A toy's body closes along a middle seam, and at four places a plug must stand out of that seam to carry a push-on piece: chest, neck or underframe. Design the plug as a separate piece that goes in before the body is closed.

Datum: the wall's outer face, z outward. At the neck this face is arched along the seam with a radius of 13 mm, and z = 0 touches its crest. Half a notch in each body half makes a square opening of 4.1 × 4.1 mm through a wall 1.8 mm thick. Behind it is a flat pad 7 mm wide. The push-on pieces have hexagon sockets for 4.4 mm across flats, with two corners pointing across the body. The sockets are 3.9 mm deep, with their mouth at z = 1.0. They narrow by 0.6° a side toward the bottom, and three ribs in each grip the plug 0.03 mm tight. Room round the opening below that mouth is 6.4 × 6.2 mm.

A child pushes and pulls with up to 35 N, many times over. The plug must not turn or fall inward. We need 400,000 a year.

The wall can do the holding if it is gripped from both sides. A square waist of 4.0 mm stops the stud from turning, and a flange on each side of the wall stops it from moving in or out. The flanges stand 1.9 mm apart on the 1.8 mm wall. They measure 6.0 × 5.8 × 1.0, so the outer one fills the space up to the socket's mouth. They bear on about 17 mm², and 35 N gives only 2 MPa. At the neck the flat outer flange meets an arch, so a push rests on two lines beside the opening, each 0.95 mm long. There 35 N gives a peak of about 24 MPa, which ABS still bears, as it yields at about 40 MPa.

The plug is 4.4 across flats and 3.6 long, which leaves 0.3 mm at the socket's bottom, and its end is chamfered to find the mouth.

I mould it in ABS, parted through the hexagon's corners so that waist, flanges and plug all open without a slide. A small slot through the plug, clear of its root, takes out the thick middle. Otherwise the flats could sink and lose their grip.

The part in FreeCAD (millimetres):

```python
"""Stud. A hexagon plug on a square waist that the two shells trap between two flanges."""

import math

import FreeCAD as App
import Part
from FreeCAD import Vector

RIB_DRAFT = 0.6
LEAD = 0.3  # lead-in chamfers
HEX, HEX_LENGTH = 4.4, 3.6  # the kit's hexagon plug, across flats, and its length
COLLAR = 1.0
STUD_WAIST, STUD_FLANGE, STUD_SEAT = 4.0, 6.0, 1.8  # studs trapped in the seam


def hexagon(across_flats, z):
    radius = across_flats / 2 / math.cos(math.radians(30))
    points = [
        Vector(radius * math.cos(math.radians(a)), radius * math.sin(math.radians(a)), z)
        for a in range(0, 360, 60)
    ]
    return Part.makePolygon(points + points[:1])


def hex_plug(length=HEX_LENGTH, cored=False):
    """The kit's hexagon plug, from z = 0 along +Z, corners on X; it has its socket's draft."""
    top = HEX - 2 * length * math.tan(math.radians(RIB_DRAFT))
    plug = Part.makeLoft([hexagon(HEX, 0), hexagon(top, length)], True, True)
    plug = plug.makeChamfer(LEAD, [e for e in plug.Edges if e.CenterOfMass.z > length - 0.01])
    if cored:  # a slot across the flats, clear of the root, keeps it from sinking
        r = 0.5
        low, high = length / 4 + r, length * 3 / 4 - r
        slot = Part.Wire([
            Part.LineSegment(Vector(r, -HEX, low), Vector(r, -HEX, high)).toShape(),
            Part.Arc(
                Vector(r, -HEX, high), Vector(0, -HEX, high + r), Vector(-r, -HEX, high)
            ).toShape(),
            Part.LineSegment(Vector(-r, -HEX, high), Vector(-r, -HEX, low)).toShape(),
            Part.Arc(
                Vector(-r, -HEX, low), Vector(0, -HEX, low - r), Vector(r, -HEX, low)
            ).toShape(),
        ])
        plug = plug.cut(Part.Face(slot).extrude(Vector(0, 2 * HEX, 0)))
    return plug


def flange(z):
    width, depth = STUD_FLANGE, STUD_FLANGE - 0.2
    plate = Part.makeBox(width, depth, COLLAR, Vector(-width / 2, -depth / 2, z))
    upright = [e for e in plate.Edges if abs(e.Vertexes[0].Z - e.Vertexes[1].Z) > COLLAR / 2]
    return plate.makeFillet(1.0, upright)


flanges = [flange(z) for z in (0, -STUD_SEAT - 0.1 - COLLAR)]
waist = Part.makeBox(
    STUD_WAIST,
    STUD_WAIST,
    STUD_SEAT + 0.1,
    Vector(-STUD_WAIST / 2, -STUD_WAIST / 2, -STUD_SEAT - 0.1),
)
plug = hex_plug(cored=True).translated(Vector(0, 0, COLLAR))

result = waist.multiFuse(flanges + [plug]).removeSplitter()
Part.show(result)
```
